The thigh links a small walking robot's hip and knee, two parallel sideways axes 42 mm apart. Measured outward from the plane of the servos' ears, each joint's inner link has its back at -21.8 mm and its servo's collar at 10 mm, a horn with one 18 mm arm fills 11 to 15.5 mm, and a 5 mm pin runs from -21.8 to -26.1 mm; each link is rounded to 13.5 mm about its axis, the hip turns 60 degrees each way, and the knee 30 forward and 75 back. One thigh may carry the whole robot, 5.4 N with a sideways moment of 0.13 N m, either servo may stall at 0.18 N m, a battery lead hangs beyond -27 mm, and one shape has to serve both legs, 800 a year.

Each joint has a horn on one side and a pin on the other, so the thigh becomes an H: two plates and a crossbar.

The outer plate is 4.5 mm thick, as deep as the horns sunk into it. The inner one is 3.5 mm and ends at -25.8 mm, clear of the battery lead. Their middles are 37 mm apart, so the sideways moment puts only 0.13 / 0.037 = 3.5 N on each.

Both plates are 18 mm wide, and the inner one is notched to 13 mm beside the crossbar. Where a horn's recess leaves 3 mm, stall bends the outer plate to 180 x 6 / (3 x 18²) = 1.1 MPa.

The crossbar is a lens, 17 mm deep and 11 mm high. Its crown stands 15.5 mm from each axis, 2 mm clear of the round links at every angle. The horn and pin seats repeat about the middle, so the piece turned over fits the other leg.

It is a PLA filament print, lying flat, so that plates and crossbar run along the layers. Supports hold the crossbar and the round ends.

The part in build123d (millimetres):

```python
"""Thigh. The same H on both sides, about its middle; x = 0 is where the servos' ears bear."""

from build123d import *

THIGH = 42  # knee to hip
CASE_L = 22.8
CASE_DOWN = 18.5
COLLAR_TOP = 10
GAP = 0.5  # between a link and the cheeks of its fork
SEAT_PLAY = 0.3
LINK_BACK = 3  # the wall behind a seat's floor, which holds the pin's head
SEAT_DEPTH = CASE_DOWN + SEAT_PLAY + LINK_BACK  # from the ears to the back of the link
PIN_CHEEK, HORN_CHEEK = 4, 4.5
CHEEK_IN = COLLAR_TOP + 2 * GAP
HORN_TOP = CHEEK_IN + HORN_CHEEK
HORN_HUB, HORN_TIP, HORN_REACH, HORN_T = 7, 4, 18, 1.5
HORN_SCREW_AT = 10.8
HORN_PLAY = 0.1  # a side: a push fit for arm and hub
HORN_RIBS, HORN_RIB_W, HORN_BITE = (5, 15), 2, 0.03  # ribs on the recess's flanks pinch the arm at its root and its tip
PRY_NOTCH = (4.6, 4.8)
SPLINE_WAY = (5.6, 3.3)  # groove by which the shaft enters its fork
PIN_BORE = 5.3
LEAD_IN, EDGE_BREAK = 0.3, 0.5
SMALL_PILOT = 1.1
THIGH_W, THIGH_OVER, THIGH_INNER_T = 18, 10, 3.5
CROSSBAR_H, CROSSBAR_NOSE, CROSSBAR_REACH, CROSSBAR_BLEND = 11, 3, 8.5, 0.8
THIGH_NOTCH = (5, 13, 3)  # depth, how far from the middle it runs out, and the radius of its blends
RIGHTWARD = Vector(1, 0, 0)
UP = Vector(0, 0, 1)
STANDING = (Align.CENTER, Align.CENTER, Align.MIN)


def frame(origin, x_dir, z_dir):
    return Location(Plane(origin, x_dir, z_dir))


def side(x):
    """A sketch plane seen from the left side: y across, z up."""
    return Plane.YZ.offset(x)


def ease_fork(part, axis, *places):
    """A lead-in round the ends of a fork's cheeks, whose inner faces lie at these places along the axis."""
    rounds = part.edges().filter_by(GeomType.CIRCLE)
    chamfer([edge for at in places for edge in rounds.filter_by_position(axis, at - 0.01, at + 0.01)], LEAD_IN)


def break_edges(part, axis, *ends):
    """A small bevel round the first (0) or last (-1) face along the axis."""
    chamfer([edge for end in ends for edge in part.faces().sort_by(axis)[end].outer_wire().edges()], EDGE_BREAK)


def horn_outline(arms, play=0.0):
    with BuildSketch() as outline:
        tip, hub, reach = HORN_TIP / 2 + play, HORN_HUB / 2 - 0.4 + play, HORN_REACH - HORN_TIP / 2
        Circle(HORN_HUB / 2 + play)
        with PolarLocations(0, arms):
            Polygon((0, -hub), (reach, -tip), (reach, tip), (0, hub), align=None)
        with PolarLocations(reach, arms):
            Circle(tip)
    return outline.sketch


def horn_seat(arms=1, entry=None, notch=1):
    """What a cheek gives up for its horn, in the horn's coordinates: recess, hub hole, pilots, pry notch and the groove for the shaft.

    The ribs carry the torque without play (18 N and 8 MPa each at stall); the screw only keeps the arm down."""
    with BuildPart() as seat:
        with BuildSketch(Plane.XY.offset(HORN_TOP - HORN_T)):
            add(horn_outline(arms, HORN_PLAY))
            for at in HORN_RIBS:
                with PolarLocations(at, arms):
                    Rectangle(HORN_RIB_W, HORN_HUB, mode=Mode.SUBTRACT)
            add(horn_outline(arms, -HORN_BITE))
            if notch:
                with Locations((HORN_SCREW_AT, notch * PRY_NOTCH[1] / 2)):
                    Rectangle(*PRY_NOTCH)
        extrude(amount=HORN_T)
        loft([Plane.XY.offset(HORN_TOP - LEAD_IN - HORN_PLAY) * horn_outline(arms, -HORN_PLAY), Plane.XY.offset(HORN_TOP) * horn_outline(arms, LEAD_IN)], ruled=True)
        with Locations((0, 0, CHEEK_IN)):
            Cylinder(HORN_HUB / 2 + HORN_PLAY, HORN_CHEEK, align=STANDING)
            with PolarLocations(HORN_SCREW_AT, arms):
                Cylinder(SMALL_PILOT / 2, HORN_CHEEK, align=STANDING)
            if entry is not None:
                Box(CASE_L, *SPLINE_WAY, rotation=(0, 0, entry), align=(Align.MIN, Align.CENTER, Align.MIN))
    return seat.part


def pin_bore(cheek=PIN_CHEEK):
    """The bearing hole in the other cheek, with a lead-in at each end, in the servo's coordinates."""
    inner, r = -SEAT_DEPTH - GAP, PIN_BORE / 2
    with BuildPart() as hole:
        with BuildSketch(Plane.XZ):
            Polygon((0, inner), (0, inner - cheek), (r + LEAD_IN, inner - cheek), (r, inner - cheek + LEAD_IN), (r, inner - LEAD_IN), (r + LEAD_IN, inner), align=None)
        revolve(axis=Axis.Z)
    return hole.part


def crossbar_section(blend=0.0):
    """A lens with blunt noses."""
    nose, crown = CROSSBAR_NOSE / 2 + blend, CROSSBAR_H / 2 + blend
    with BuildSketch() as section:
        with BuildLine():
            for way in (1, -1):
                ThreePointArc((-CROSSBAR_REACH, way * nose), (0, way * crown), (CROSSBAR_REACH, way * nose))
                Line((way * CROSSBAR_REACH, -nose), (way * CROSSBAR_REACH, nose))
        make_face()
    return section.sketch


length, inner = THIGH + 2 * THIGH_OVER, -SEAT_DEPTH - GAP - THIGH_INNER_T
notch, run_out, blend = THIGH_NOTCH
with BuildPart() as part:
    with BuildSketch(side(CHEEK_IN)):
        RectangleRounded(THIGH_W, length, THIGH_W / 2 - 1)
    extrude(amount=HORN_CHEEK)
    break_edges(part, Axis.X, -1)
    with BuildSketch(side(inner)) as plate:
        RectangleRounded(THIGH_W, length, THIGH_W / 2 - 1)
        Polygon((-THIGH_W / 2, run_out), (-THIGH_W / 2, -run_out), (notch - THIGH_W / 2, -CROSSBAR_H / 2 - 1), (notch - THIGH_W / 2, CROSSBAR_H / 2 + 1), align=None, mode=Mode.SUBTRACT)
        fillet(plate.vertices().filter_by_position(Axis.Y, -run_out - GAP, run_out + GAP), blend)
    extrude(amount=THIGH_INNER_T)
    break_edges(part, Axis.X, 0)
    ease_fork(part, Axis.X, inner + THIGH_INNER_T, CHEEK_IN)
    extrude(side(inner) * crossbar_section(), amount=CHEEK_IN - inner, dir=RIGHTWARD)
    loft([side(CHEEK_IN - CROSSBAR_BLEND) * crossbar_section(), side(CHEEK_IN) * crossbar_section(CROSSBAR_BLEND)], ruled=True)
    for way in (1, -1):
        joint = frame((0, 0, way * THIGH / 2), -UP * way, RIGHTWARD)
        add(joint * horn_seat(entry=180, notch=way), mode=Mode.SUBTRACT)
        add(joint * pin_bore(THIGH_INNER_T), mode=Mode.SUBTRACT)

result = part.part
```
